The left drive wheel of a 10 kg indoor robot needs a swinging carrier for its motor. Measure from the wheel's axis and the motor's mounting face.

The motor lies inboard: a 37 mm gearbox centred 7 above the shaft, with a 12 mm boss 6 high round the shaft and M3 threads on a 31 circle. The wheel, 70 across, starts 8 outboard of the face. The pivot is a 5 mm pin, 55 ahead of the axle at the same height, between lugs 28.6 apart and centred 3 inboard.

The wheel carries up to 46 N. This load is held by a fixed face 7 ahead of the pivot, 27 to 40 above it. A spring with 1 mm wire hooks pulls rearwards with about 13 N, 35 above the pivot and 12 inboard. After 8.5 degrees of drop the arm must meet a stop in line with the spring, 8 behind the pivot and 20 above it. We need two a year.

This is a bell crank: wheel at one end, stop and spring at the other. Plate, long hub and upright lever lie in different planes, so I sinter it in PA12 as one piece.

The motor plate is 5 thick. With 1.65 mm screw heads on it, 1.35 remains to the wheel. It has a 12.3 bore for the boss and three screw holes. The hub is 28 long, which fills the lugs with 0.6 of play and keeps the wheel upright; its bore is 5.2.

The lever is 8 wide, 12 deep and 40 high, so it reaches the whole stop face. There it takes at most 46 x 55 / 33.5 = 75 N. Where it leaves the 18 mm high hub block, that bends it to about 6 MPa, far below what PA12 bears. Its flat rear face meets the drop stop. Near the top that edge is thinned to 3 and pierced 2.5, so that the spring's hook can pass round it.

CAD program (build123d, mm):

```python
"""Left wheel arm."""

import math
from functools import cache
from build123d import *

LEAD_IN = 0.4  # chamfer where one piece enters another
CLEAR = {2: 2.4, 2.2: 2.5, 2.5: 2.9, 2.9: 3.3, 3: 3.4, 4: 4.5}  # clearance holes
WHEEL_D = 70
AXLE_Z = WHEEL_D / 2
MOTOR_X, MOTOR_OFF, MOTOR_RING = 97, 7, 31  # 37 mm gear motor: face, gearbox above the shaft, screw circle
MOTOR_SCREW_ANGLES = (30, 150, 270)
SWING_Y, SWING_T, SWING_R, SWING_RISE = -55, 5, 21, 18
HUB_W = 28
PIN_D = 5
SWING_X = 94
LEVER_X, LEVER_W, LEVER_FRONT, LEVER_BACK, LEVER_TOP = 85, 8, -62, -50, 75
SPRING_Z = 70
HOOK_WEB, HOOK_HOLE, HOOK_EDGE = 3, 2.5, 3.5  # the webs that the springs are hooked into
UP = (0, 0, 1)
DOWN = (0, 0, -1)
RIGHT = (1, 0, 0)
LEFT = (-1, 0, 0)
SIDES = (1, -1)
STANDING = (Align.CENTER, Align.CENTER, Align.MIN)
CUT = Mode.SUBTRACT


def at(point, way=UP):
    """The place at a point whose z axis looks that way."""
    return Plane(origin=point, z_dir=way).location


def polar(r, angle):
    return r * math.cos(math.radians(angle)), r * math.sin(math.radians(angle))


def around(middle, size):
    return middle - size / 2, middle + size / 2


def block(x, y, z, mode=Mode.ADD):
    """A box between three pairs of coordinates."""
    with Locations((sum(x) / 2, sum(y) / 2, sum(z) / 2)):
        Box(*(abs(b - a) for a, b in (x, y, z)), mode=mode)


def rods(d, length, points, way=UP, mode=Mode.ADD):
    """Cylinders that start at the points and run that way."""
    with Locations(*[at(point, way) for point in points]):
        Cylinder(d / 2, length, align=STANDING, mode=mode)


def holes(d, depth, points, way=DOWN):
    rods(d, depth, points, way, CUT)


def bores(d, depth, points, way=DOWN):
    """Holes with a lead-in at the mouth."""
    with Locations(*[at(point, way) for point in points]):
        Cone(d / 2 + LEAD_IN, d / 2 - 0.1, LEAD_IN + 0.1, align=STANDING, mode=CUT)
    holes(d, depth, points, way)


MOTOR_SCREWS = [(x, y - MOTOR_OFF) for x, y in (polar(MOTOR_RING / 2, a) for a in MOTOR_SCREW_ANGLES)]


def hook_web(x, edge, way, z):
    """Thins a lever or post beside its edge, and pierces it for a spring's hook."""
    for side in SIDES:
        block((x + side * HOOK_WEB / 2, x + side * LEVER_W / 2), (edge, edge + way * 2 * HOOK_EDGE), around(z, 6), CUT)
    holes(HOOK_HOLE, LEVER_W, [(x + LEVER_W / 2, edge + way * HOOK_EDGE, z)], LEFT)


@cache
def make_right_wheel_arm():
    """Drawn about the wheel's axis, with the motor's seat on x = 0."""
    hub = around(SWING_X - MOTOR_X, HUB_W)
    with BuildPart() as arm:
        with BuildSketch(Plane.YZ):
            with Locations((0, MOTOR_OFF)):
                Circle(SWING_R)
            Polygon((SWING_Y, -6), (-6, MOTOR_OFF - 20), (-6, SWING_RISE), (SWING_Y, SWING_RISE), align=None)
        extrude(amount=SWING_T)
        rods(12, HUB_W, [(hub[0], SWING_Y, 0)], RIGHT)
        block(hub, (LEVER_FRONT, LEVER_BACK), (0, SWING_RISE))
        block(around(LEVER_X - MOTOR_X, LEVER_W), (LEVER_FRONT, LEVER_BACK), (0, LEVER_TOP - AXLE_Z))
        bores(PIN_D + 0.2, HUB_W, [(hub[0], SWING_Y, 0)], RIGHT)
        hook_web(LEVER_X - MOTOR_X, LEVER_BACK, -1, SPRING_Z - AXLE_Z)
        bores(12.3, SWING_T, [(0, 0, 0)], RIGHT)  # the gearbox's boss
        holes(CLEAR[3], SWING_T, [(0, x, -y) for x, y in MOTOR_SCREWS], RIGHT)
    return arm.part


with BuildPart() as arm:
    add(make_right_wheel_arm())
    mirror(about=Plane.YZ, mode=Mode.REPLACE)

result = arm.part
```
